In a robot's wrist, a belt pulley outside drives a small bevel gear inside. The shaft between them runs through the hollow of another axis's reducer.

Positions along the shaft's axis, from the wrist's centre:
- Bevel gear: 28 to 40. It must not creep along the shaft.
- Bearing, 12 × 24 × 6: 40 to 46.
- Reducer's hollow, 21 across, between the bearings.
- Bearing, 12 × 21 × 5: 111.5 to 116.5.
- Pulley: 116.5 to 133.5, held by a set screw.

Gear and pulley are bored to order. Peak torque is 22.4 N m, in both directions and with no play that the torch would show. Both bearings and the pulley go on from the ends. 30 a year.

Both bearings have a 12 mm bore, so a plain 12 mm shaft fits everything and needs no steps. I cut it from hardened, ground bar, 104 long, so the bearing seats come finished. It clears the reducer's hollow by 4.5 all round.

Torque passes through two flats at each end, 9 across. Keyways would cut deeper on one side of so thin a shaft. The flats are 10 long at the gear and 12 at the pulley, and end before the bearings.

An M5 thread, 12 deep, in the gear's end takes a screw and washer that stop the gear from creeping. That end is the weakest place. Taken as a 9 mm round with a 5 mm hole, it sees 16 × 22,400 / (π × 9³ × 0.905) = 173 MPa at peak torque. The bar is hard only in a skin about 1 mm deep, and the flats cut 1.5 deep, so the softer core carries this. A carbon steel core yields at about 340 MPa, which is 0.577 × 340 = 196 MPa in shear. It holds, but by this sum only 1.13 times over; the true section, still 12 across its round sides, is somewhat stronger.

CAD program (OpenSCAD, mm):

```openscad
// J6 drive shaft.

$fn = 96;
eps = 0.01;

WRIST_WALL = 40;
J6_SHAFT = [12, 29, 133];  // diameter, start, end
J6_SHAFT_FLAT = 4.5;

d = J6_SHAFT[0];
start = J6_SHAFT[1];
end = J6_SHAFT[2];

J6_FLATS = [[start - eps, WRIST_WALL - 1], [end - 12, end + eps]];

module rod(d, z0, z1) {
    translate([0, 0, z0])
        cylinder(d = d, h = z1 - z0);
}

// A solid rod with chamfered outer edges.
module chamfered_rod(d, z0, z1, edge = 0.5) {
    r = d / 2;
    rotate_extrude()
        polygon([
            [0, z0], [r - edge, z0], [r, z0 + edge],
            [r, z1 - edge], [r - edge, z1], [0, z1]
        ]);
}

// Cuts a pair of flats, each J6_SHAFT_FLAT from the axis.
module flats(z0, z1) {
    for (side = [-1, 1])
        translate([side * (J6_SHAFT_FLAT + d / 2), 0, (z0 + z1) / 2])
            cube([d, d, z1 - z0], center = true);
}

difference() {
    chamfered_rod(d, start, end);
    for (z = J6_FLATS)
        flats(z[0], z[1]);
    rod(5, start - eps, start + 12);
}
```
